Two motors sit back to back at the tip of a drone's arm, and one fitting must hold both and carry away the heat of their speed controllers. With zero on the rotors' axis and X outward, the arm's 45 x 1 mm tube ends at X = -42; a motor plate comes from above and another from below, each stopping at Z = ±13 and laying a 14 mm wide cheek against the fitting at Y = 12 or -12, and an M4 screw from each side, along Y through zero, clamps them. The pair lifts with 61 N, each controller measures 46 x 18 x 7.5 mm and lies lengthwise on the arm's axis, air blows down through the pod, and 60 are needed annually.

The plates fix a body 24 mm wide and 26 mm high. I mill it from 6061, which conducts heat well, and hollow it out to two walls of 2.5 mm joined by a block 20 mm long and 8 mm high. A controller is stuck on each face of the block, in a channel 19 mm wide, and its heat spreads into the walls.

The same block gives the two clamping screws one M4 thread right through. The plates' shoulders stop on the walls' edges. The lower rotor's lift passes there by contact; the upper one's, about 31 N, pulls its plate away and is held by the clamped cheeks. At the flange, 61 N x 39 mm = 2.4 N m bends the two walls with about 4 MPa.

Towards the tube there is a 3 mm flange and a bonded spigot, 16 mm long, with a tapped hole for a set screw that fixes the angle. An opening of 16 x 22 mm lets the wires in.

The model, in FreeCAD:

```python
"""Motor head."""

import math
import FreeCAD as App
import Part
from FreeCAD import Vector

GAP = 0.3
LEAD_IN = 0.5
UP = Vector(0, 0, 1)
OUT = Vector(1, 0, 0)
SPAR_D, SPAR_WALL = 45, 1  # the arms' first modes, near 41 Hz
SPIGOT_L = 16
SPIGOT_BORE = 40
SPIGOT_FLAT = 18
SPIGOT_SCREW = 8
FLANGE_L = 3
SPIGOT, INSIDE_R = SPAR_D - 2 * SPAR_WALL - GAP, 4.2  # radius that the cutter leaves
WIRE_WAY, WIRE_WAY_R = (16, 22), 3.2
HEAD_X, HEAD_W, HEAD_H, HEAD_WALL, HEAD_BLOCK = -42, 24, 26, 2.5, (20, 8)  # where the tube ends; the block that takes the screws
FORK_R = 5.2


def span(x, y, z):
    """A box between limits."""
    return Part.makeBox(x[1] - x[0], y[1] - y[0], z[1] - z[0], Vector(x[0], y[0], z[0]))


def rounded_span(x, y, z, way, radius):
    """A box between limits, with its edges along way rounded."""
    box = span(x, y, z)
    edges = [e for e in box.Edges if e.tangentAt(e.FirstParameter).cross(way).Length < 1e-6]
    return box.makeFillet(radius, edges)


def rod(d, at, way, start, end):
    """A cylinder along way, between two distances from at."""
    return Part.makeCylinder(d / 2, end - start, at + way * start, way)


def cup(x, way):
    """Inside a spigot: the flats leave metal for the set screw."""
    bore = rod(SPIGOT_BORE, Vector(x, 0, 0), OUT * way, 0, SPIGOT_L)
    flats = span((x - 2 * SPIGOT_L, x + 2 * SPIGOT_L), (-SPIGOT_BORE, SPIGOT_BORE), (-SPIGOT_FLAT, SPIGOT_FLAT))
    section = bore.common(flats).Solids[0]
    corners = [e for e in section.Edges if e.BoundBox.XLength > 1 and abs(e.CenterOfMass.z) > 1]
    return section.makeFillet(FORK_R, corners)


def spigot(x, way):
    """The cup that is bonded into a spar, with its lead-in."""
    end = rod(SPIGOT, Vector(x, 0, 0), OUT * way, 0, SPIGOT_L)
    tip = x + way * SPIGOT_L
    end = end.makeChamfer(LEAD_IN, [e for e in end.Edges if abs(e.CenterOfMass.x - tip) < 0.01])
    end = end.cut(cup(x, way))
    return end.cut(rod(3, Vector(x + way * SPIGOT_SCREW, 0, 0), UP, 0, SPIGOT))


def wire_way(x, way):
    width, height = WIRE_WAY
    return rounded_span(sorted((x, x - way * (FLANGE_L + INSIDE_R))), (-width / 2, width / 2), (-height / 2, height / 2),
                        OUT, WIRE_WAY_R)


def spar_end(plan, high, x, way):
    """A fitting for the end of a spar at x: a spigot that points along way, a flange, and on that a nose of this plan and height."""
    nose = plan.translated(Vector(0, 0, -high / 2)).extrude(UP * high)
    flange = rod(SPAR_D, Vector(x, 0, 0), OUT * way, -FLANGE_L, 0)
    fitting = flange.fuse(nose).fuse(spigot(x, way)).removeSplitter()
    return fitting.cut(wire_way(x, way))


HEAD_FACE, HEAD_INSIDE = HEAD_X + FLANGE_L, HEAD_W / 2 - HEAD_WALL


def head_plan():
    """The nose's outline; its corners at the flange keep the cutter's radius."""
    end, side = HEAD_BLOCK[0] / 2, HEAD_W / 2
    root = side + INSIDE_R
    mid = INSIDE_R * (1 - math.sqrt(0.5))
    a, b = Vector(HEAD_FACE, -root, 0), Vector(HEAD_FACE + INSIDE_R, -side, 0)
    c, d = Vector(end, -side, 0), Vector(end, side, 0)
    e, f = Vector(HEAD_FACE + INSIDE_R, side, 0), Vector(HEAD_FACE, root, 0)
    edges = [
        Part.Arc(a, Vector(HEAD_FACE + mid, -side - mid, 0), b).toShape(),
        Part.LineSegment(b, c).toShape(),
        Part.LineSegment(c, d).toShape(),
        Part.LineSegment(d, e).toShape(),
        Part.Arc(e, Vector(HEAD_FACE + mid, side + mid, 0), f).toShape(),
        Part.LineSegment(f, a).toShape(),
    ]
    return Part.Face(Part.Wire(edges))


def head_opening(end):
    """Between the head's two walls, from its flange to end."""
    return rounded_span((HEAD_FACE, end), (-HEAD_INSIDE, HEAD_INSIDE), (-HEAD_H / 2, HEAD_H / 2), UP, INSIDE_R)


head = spar_end(head_plan(), HEAD_H, HEAD_X, -1)
head = head.cut(head_opening(-HEAD_BLOCK[0] / 2))
for z in ((HEAD_BLOCK[1] / 2, HEAD_H), (-HEAD_H, -HEAD_BLOCK[1] / 2)):
    head = head.cut(span((-HEAD_BLOCK[0], HEAD_BLOCK[0]), (-HEAD_INSIDE, HEAD_INSIDE), z))
head = head.cut(rod(4, Vector(0, 0, 0), Vector(0, 1, 0), -HEAD_W, HEAD_W))  # M4

result = head.removeSplitter()
Part.show(result)
```
